Design the right-hand side member of a quadcopter's welded frame; 400 a year. Measure lengths from the aircraft's centre.

- Its outer face lies 155 mm from the centreline. The hopper's side is 32.5 mm further in.
- Two 45 mm round arm stubs are welded to the outer face at 45 degrees in plan, centred 155 mm fore and aft. Each arm's cables and plugs pass from its stub into the body. The front arm's run aft inside the beam and leave it at the rear stub; a throttle cable also runs inside, from tray to tray.
- Two cross webs, 50 mm deep, are welded inside at 116.5 mm forward and 52.5 mm aft.
- Each end stands in a moulded tray, 50 mm from floor to rim, whose notch edges lean 3 degrees. The notch is 472.6 mm long overall at the floor. M5 screws go down through the tray floors at 175 and 225 mm fore and aft.
- Outside it carries two arm clips, each on two M4 screws 32 mm apart, centred 80 mm fore and aft, 16 mm above mid-height in front and below it behind.
- Inside, a hopper guide takes two 4 mm rivets at 20 and 44 mm forward. Two hose eyes hang below, each on a 3.2 mm rivet, at 110 mm forward and 35 mm aft, 137.5 mm from the centreline.

Each rotor lifts 140 N, 530 mm fore or aft.

The trays and webs set the depth at 50 mm. I use 25 x 50 x 2 mm 6061 box. It welds well, resists the twist from the arms and carries cables inside.

The largest bending moment is at the rear web: 140 x 0.4775 = 67 N m, or about 20 MPa. That leaves ample room for the strength lost by welding.

The beam is sawn 472 mm long at the bottom, with both ends leaning out by 3 degrees to follow the notches. Slots of 42 x 28 mm through both walls lie inside the stubs' footprints, so the rear arm's cables pass straight through and the front arm's turn aft inside the box. They sit at mid-height, where they cost little bending strength.

The M5 screws seat on the bottom wall, through 5.5 mm holes. An 11 mm hole above each lets head and key through, so the screws don't crush the box. The clip holes are 6 mm for M4 rivet nuts, since nobody can reach inside with a nut. All holes are drilled in a jig.

The part in FreeCAD (millimetres):

```python
"""Right beam. +x is forward, +y left, toward the hopper. The origin is level with the aircraft's centre fore and aft,
but in the middle of the beam's width and height, 142.5 mm to the right of the centreline."""

import FreeCAD as App
import Part
from FreeCAD import Vector
from math import radians, tan

SHUT_OFF = 3
CLEAR = {3: 3.4, 4: 4.5, 5: 5.5, 6: 6.6}  # clearance holes, ISO 273 medium
RIVET_HOLE = {3.2: 3.3, 4: 4.1}
RIVET_NUT_D = {4: 6, 5: 7}
BEAM_L, BEAM_W, BEAM_H, BEAM_WALL, BEAM_R = 472, 25, 50, 2, 3
CABLE_SLOT_X, CABLE_SLOT = 157, (42, 28)
FRAME_SCREW_X, ACCESS_D = (175, 225), 11
GUIDE_X = 32
GUIDE_PITCH = 24
EYE_X = (110, -35)
EYE_REACH = 10
CLIP_X = 80
CLIP_SCREWS = [(-16, -16), (16, -16)]


def bar(width, height, radius):
    """A bar along x, centred on the origin, with its long edges rounded."""
    box = Part.makeBox(2 * BEAM_L, width, height, Vector(-BEAM_L, -width / 2, -height / 2))
    return box.makeFillet(radius, [e for e in box.Edges if e.BoundBox.XLength > BEAM_L])


def slot(length, width, x):
    """A slot along x, right through the beam from side to side."""
    r, half, y = width / 2, (length - width) / 2, -BEAM_W
    a, b = Vector(x - half, y, -r), Vector(x + half, y, -r)
    c, d = Vector(x + half, y, r), Vector(x - half, y, r)
    wire = Part.Wire([
        Part.LineSegment(a, b).toShape(),
        Part.Arc(b, Vector(x + half + r, y, 0), c).toShape(),
        Part.LineSegment(c, d).toShape(),
        Part.Arc(d, Vector(x - half - r, y, 0), a).toShape(),
    ])
    return Part.Face(wire).extrude(Vector(0, 2 * BEAM_W, 0))


def holes(spots, d, way):
    """Rounds of diameter d that start at the spots and run the length of way."""
    return [Part.makeCylinder(d / 2, way.Length, spot, way) for spot in spots]


FRAME_SCREWS = [Vector(end * x, 0, 0) for end in (1, -1) for x in FRAME_SCREW_X]
BEAM_CLIP_HOLES = [Vector(-up * CLIP_X + x, 0, up * z) for up in (1, -1) for x, z in CLIP_SCREWS]
GUIDE_RIVETS = [Vector(GUIDE_X + end * GUIDE_PITCH / 2, 0, 0) for end in (-1, 1)]
left = -1

# the ends lean outward by the shut-off angle toward the top
low, high = -BEAM_H / 2, BEAM_H
lean = (high - low) * tan(radians(SHUT_OFF))
ends = Part.Face(Part.makePolygon([
    Vector(-BEAM_L / 2, -BEAM_W, low),
    Vector(BEAM_L / 2, -BEAM_W, low),
    Vector(BEAM_L / 2 + lean, -BEAM_W, high),
    Vector(-BEAM_L / 2 - lean, -BEAM_W, high),
    Vector(-BEAM_L / 2, -BEAM_W, low),
])).extrude(Vector(0, 2 * BEAM_W, 0))

beam = bar(BEAM_W, BEAM_H, BEAM_R).common(ends)
beam = beam.cut(bar(BEAM_W - 2 * BEAM_WALL, BEAM_H - 2 * BEAM_WALL, BEAM_R - BEAM_WALL))
for x in (-CABLE_SLOT_X, CABLE_SLOT_X):
    beam = beam.cut(slot(*CABLE_SLOT, x))
beam = beam.cut(holes(FRAME_SCREWS, ACCESS_D, Vector(0, 0, BEAM_H)))
beam = beam.cut(holes(FRAME_SCREWS, CLEAR[5], Vector(0, 0, -BEAM_H)))
beam = beam.cut(holes([Vector(x, -left * EYE_REACH / 2, 0) for x in EYE_X], RIVET_HOLE[3.2], Vector(0, 0, -BEAM_H)))
beam = beam.cut(holes(BEAM_CLIP_HOLES, RIVET_NUT_D[4], Vector(0, left * BEAM_W, 0)))
beam = beam.cut(holes(GUIDE_RIVETS, RIVET_HOLE[4], Vector(0, -left * BEAM_W, 0)))

result = beam
Part.show(result)
```
